Inside an ultra-high-vacuum chamber, a hollow shaft turns the wafer holder round a heater that stands still. Magnets drive it through the housing's wall. Heights are from the housing's mounting face, up positive.

- Stacked on the shaft from 10 to 113 mm, of 20 mm nominal bore: ball bearing (12 mm wide), spacer, three ring magnets, spacer, ball bearing. Only the lower bearing needs a tight fit; the rest must slide on from above.
- Above them: an M20x1 nut, 6 mm high. The housing's roof is at 121 mm.
- Holder: a hub with an M25x1.5 thread from −439 to −429 mm, and a floor at −443 mm for the shaft's end.
- Through the middle: the heater's fixed stem, 12 mm across. A ceramic bush, 17.9 mm outside and 10 mm long, centres it at the shaft's lower end and is kept in by the hub's floor.
- Torque at most 1.7 N m, at up to 67 rpm.
- Baked at 150 °C; no lubricant that evaporates.
- Ten a year.

One tube, 563 mm long, reaches from the bearings down to the holder, so no joint between them can run out of true. It is 304L hollow bar, turned and threaded at both ends, with the bearing seats ground. The steel gives off little gas and stands the bake.

- **Body:** 25 mm outside, 15 mm bore. That leaves 1.5 mm round the fixed stem.
- **Bearing end:** a shoulder at 10 mm takes the stack. The seat is 20.01 mm over the lower bearing's 12 mm only. Above it the shaft is 19.99 mm, so magnets and upper bearing slide on and the nut clamps them.
- **Upper thread:** M20x1, ending at 120 mm, 1 mm under the roof.
- **Lower end:** M25x1.5 for the hub, with a plain 23 mm nose that lands on its floor. A recess 18 mm wide and 10.2 mm deep gives the bush 0.2 mm of end play.

The thinnest section is the relief below the upper thread, 18.6 mm over 15 mm. Even the whole torque gives only 1,700 N mm × 9.3 / 6,780 mm⁴ = 2.3 MPa there.

CAD program (build123d, mm):

```python
"""Rotor tube."""

from collections import namedtuple
from math import copysign
from build123d import *

Flange = namedtuple("Flange", "od thick n bolt hole pcd recess knife tube bore gasket")
CF = {16: Flange(34, 7.5, 6, 4, 4.4, 27, 21.4, 18.3, 12, 8, 16),
      40: Flange(70, 12.7, 6, 6, 6.7, 58.7, 48.3, 41.9, 40, 36, 37),
      63: Flange(114, 17.5, 8, 8, 8.4, 92.2, 82.5, 77.2, 65, 61, 63.7),
      100: Flange(152, 20, 16, 8, 8.4, 130.3, 120.6, 115.3, 100, 96, 101.8),
      160: Flange(203, 22, 20, 8, 8.4, 181, 171.4, 166.1, 150, 144, 152.6),
      200: Flange(254, 24.5, 24, 8, 8.4, 231.8, 222.2, 216.9, 200, 194, 203.4)}
SEAT = 0.01  # interference of bearing rings: shafts m5, housings K7
RELIEF = 2
AXIS_Z = 1245  # transfer axis
FOCUS_Z = AXIS_Z + 20  # substrate plane, where the beams meet
TOP_Z = 1675
VENT_PORT = 16.66
AIR_PORT = 9.73
LIFT_BELLOWS = 50
CARRIAGE_T = 18
CARRIAGE_Z = CF[160].thick + LIFT_BELLOWS
HOUSING_Z = CARRIAGE_Z + CARRIAGE_T
HOUSING_H = 135
MAGNET_Z = 39
MAGNET_SPACER = 17
INNER_BEARINGS = (10, 101)
SPINDLE_Z = 57
STAGE_DROP = TOP_Z + HOUSING_Z - FOCUS_Z  # housing's face to the substrate plane
STAINLESS = "stainless steel 304L"
CUT = Mode.SUBTRACT
PITCH = {3: 0.5, 4: 0.7, 5: 0.8, 6: 1, 8: 1.25, 10: 1.5, 12: 1.75, 16: 2, AIR_PORT: 0.907, VENT_PORT: 1.337}
PIECES = {}


def listed(entry):
    """Enters a piece in the parts list, under the name of its function."""
    def enter(make):
        folder = make.__name__.removeprefix("make_")
        words = [w.upper().replace("X", "x") if w[-1].isdigit() else w for w in folder.capitalize().split("_")]
        PIECES[" ".join(words)] = entry if "bought" in entry else {"folder": folder, **entry}
        return make
    return enter


def made(material=STAINLESS, finish="stainless", **more):
    return listed({"material": material, "finish": finish, **more})


def thread(is_male, d, start, end, pitch):
    start, end = [list(p) if isinstance(p, tuple) else [0, 0, p] for p in (start, end)]
    return {"male": is_male, "d": d, "pitch": pitch or PITCH[d], "from": start, "to": end}


def male(d, start, end, pitch=None):
    return thread(True, d, start, end, pitch)


def stud_thread(d, shoulder, tip, pitch=None):
    return male(d, shoulder + copysign(RELIEF * (pitch or PITCH[d]), tip - shoulder), tip, pitch)


def outline(points, plane=Plane.XY):
    area = sum(a[0] * b[1] - b[0] * a[1] for a, b in zip(points, [*points[1:], points[0]]))
    with BuildSketch(plane, mode=Mode.PRIVATE) as sketch:
        Polygon(*(points if area > 0 else points[::-1]), align=None)
    return sketch.sketch


def turn(points, arc=360, mode=Mode.ADD):
    """Feature: a half section of (radius, z), revolved about z."""
    revolve(outline(points, Plane.XZ), Axis.Z, arc, mode=mode)


def boss(d, z0, z1, at=((0, 0),), mode=Mode.ADD):
    """Feature: a cylinder from z0 to z1 at each (x, y)."""
    with Locations(*[(x, y, (z0 + z1) / 2) for x, y in at]):
        Cylinder(d / 2, abs(z1 - z0), mode=mode)


def bore(d, z0, z1, at=((0, 0),)):
    boss(d, z0, z1, at, CUT)


def stud(d, shoulder, tip, pitch=None):
    """Feature: a threaded end, with a relief at its shoulder and a chamfer at its tip."""
    pitch = pitch or PITCH[d]
    depth, way = round(0.7 * pitch, 1), copysign(1, tip - shoulder)
    root, start = d / 2 - depth, shoulder + way * RELIEF * pitch
    turn([(0, shoulder), (root, shoulder), (root, start), (d / 2, start), (d / 2, tip - way * depth), (root, tip), (0, tip)])


END_PLAY = 0.2
STEM_BUSH_D = 18
STEM_BUSH_L = 10
ROTOR_NUT_Z = INNER_BEARINGS[1] + 12
ROTOR_SEAT = 20
ROTOR_TUBE = 25
ROTOR_TUBE_BORE = 15
SPINDLE_END = SPINDLE_Z - STAGE_DROP
ROTOR_SEATS = [(ROTOR_SEAT + SEAT, INNER_BEARINGS[0], MAGNET_Z - MAGNET_SPACER), (ROTOR_SEAT - SEAT, MAGNET_Z - MAGNET_SPACER, ROTOR_NUT_Z - 3)]


@made(threads=[male(ROTOR_TUBE, SPINDLE_END + 5, SPINDLE_END + 15, 1.5), stud_thread(ROTOR_SEAT, ROTOR_NUT_Z - 3, ROTOR_NUT_Z + 7, 1)])
def make_rotor_tube():
    with BuildPart() as part:
        boss(ROTOR_TUBE - 2, SPINDLE_END, SPINDLE_END + 5)
        boss(ROTOR_TUBE, SPINDLE_END + 5, INNER_BEARINGS[0])
        for seat in ROTOR_SEATS:
            boss(*seat)
        stud(ROTOR_SEAT, ROTOR_NUT_Z - 3, ROTOR_NUT_Z + 7, 1)
        bore(ROTOR_TUBE_BORE, SPINDLE_END, HOUSING_H)
        bore(STEM_BUSH_D, SPINDLE_END, SPINDLE_END + STEM_BUSH_L + END_PLAY)
    return part.part


result = make_rotor_tube()
```
